This beam closes one end of a spraying drone's frame; the same part serves nose and tail. Datum: mid-length, mid-height, on the face toward the frame; x along the beam, y outward, z up.

- Two corner blocks, 76 mm high, meet that face from x = ±150 to ±198. Each has four M6 threads at x = 159 and 177, z = ±27, in seats for 12 mm shear bushes with 15 mm flanges.
- Full thrust puts 332 N m into each end, bending the beam in its upright plane.
- Cables pass through between x = ±35 and ±125, z = ±25. Two 10 mm battery leads pass at x = 171, one above the other, in a sleeve for a 26 mm hole. Three 3 mm signal leads pass at x = -171 in another such sleeve.
- M4 screws come from below at x = ±15 and ±135 and from above at x = ±30, all at y = 12.5, and from outside at x = ±137, z = 22.
- Spray and washing. 1,000 a year.

The blocks are 76 mm high, so a 76 × 25 mm box section with 2 mm walls meets them over their full height. It is sawn to 390 mm from 6061-T6 and powder-coated against the spray, with the 12 mm holes masked, since the coat would keep the bushes out.

Four bushes at 28.5 mm from their centre share 332 N m at 2.9 kN each. In a 12 mm hole through a 2 mm wall that is 121 MPa. The outer wall has 15.5 mm holes opposite, which let the flanged bushes through to the inner one.

Two 94 × 52 mm windows pass the cables. They leave 12 mm of wall above and below, and the bending stress there is about 59 MPa. The corners have an 8 mm radius, which a milling cutter leaves readily.

Two millimetres hold fewer than three turns of M4, so those holes are 6 mm for rivet nuts, and are masked from the coat too, which would keep the nuts out. All holes are drilled in one jig, and the pattern is symmetrical left to right, so one part fits both ends.

The model, in CadQuery:

```python
"""Cross member. The origin is the middle of the section, 12.5 mm outward from the face toward the frame."""

import cadquery as cq

FRAME_H, BOX_WALL, BOX_R = 76, 2, 1.5
HALF_H = FRAME_H / 2
CROSS_W = 25
CROSS_END = 195
CROSS_SCREWS = [(s * x, z) for s in (-1, 1) for x in (159, 177) for z in (-27, 27)]
SHEAR_D = 12
SHEAR_ACCESS = 15.5
CROSS_SLOT_X, CROSS_SLOT = 79, (94, 52, 8)  # cable windows
LEAD_X, LEAD_HOLE = 171, 26  # both battery leads, one above the other; on the left the signal leads
TRAY_SCREWS_X = (-135, -15, 15, 135)
GUSSET_X, GUSSET_Z = 137, 22  # the M4 screws from outside
DECK_SCREW_X = 30
RIVET_NUT = (6, 8)

INNER_FACE = cq.Workplane("XZ", origin=(0, CROSS_W / 2, 0))
OUTER_FACE = cq.Workplane("XZ", origin=(0, -CROSS_W / 2, 0))
BOTTOM = cq.Workplane("XY", origin=(0, 0, -HALF_H))
TOP = cq.Workplane("XY", origin=(0, 0, HALF_H))


def box_section(w, half_length):
    inside = cq.Workplane("XY").box(2 * half_length, w - 2 * BOX_WALL, FRAME_H - 2 * BOX_WALL)
    return cq.Workplane("XY").box(2 * half_length, w, FRAME_H).edges("|X").fillet(BOX_R).cut(inside)


slot_l, slot_h, slot_r = CROSS_SLOT
window = cq.Workplane("XY").box(slot_l, 2 * CROSS_W, slot_h).edges("|Y").fillet(slot_r)

result = (
    box_section(CROSS_W, CROSS_END)
    .cut(window.translate((-CROSS_SLOT_X, 0, 0)))
    .cut(window.translate((CROSS_SLOT_X, 0, 0)))
    .copyWorkplane(INNER_FACE)
    .pushPoints(CROSS_SCREWS)
    .circle(SHEAR_ACCESS / 2)
    .cutBlind(4)
    .copyWorkplane(OUTER_FACE)
    .pushPoints(CROSS_SCREWS)
    .circle(SHEAR_D / 2)
    .cutBlind(-5)
    .copyWorkplane(INNER_FACE)
    .pushPoints([(-LEAD_X, 0), (LEAD_X, 0)])
    .circle(LEAD_HOLE / 2)
    .cutThruAll()
    .copyWorkplane(BOTTOM)
    .pushPoints([(x, 0) for x in TRAY_SCREWS_X])
    .circle(RIVET_NUT[0] / 2)
    .cutBlind(4)
    .copyWorkplane(TOP)
    .pushPoints([(-DECK_SCREW_X, 0), (DECK_SCREW_X, 0)])
    .circle(RIVET_NUT[0] / 2)
    .cutBlind(-4)
    .copyWorkplane(INNER_FACE)
    .pushPoints([(-GUSSET_X, GUSSET_Z), (GUSSET_X, GUSSET_Z)])
    .circle(RIVET_NUT[0] / 2)
    .cutBlind(4)
)
```
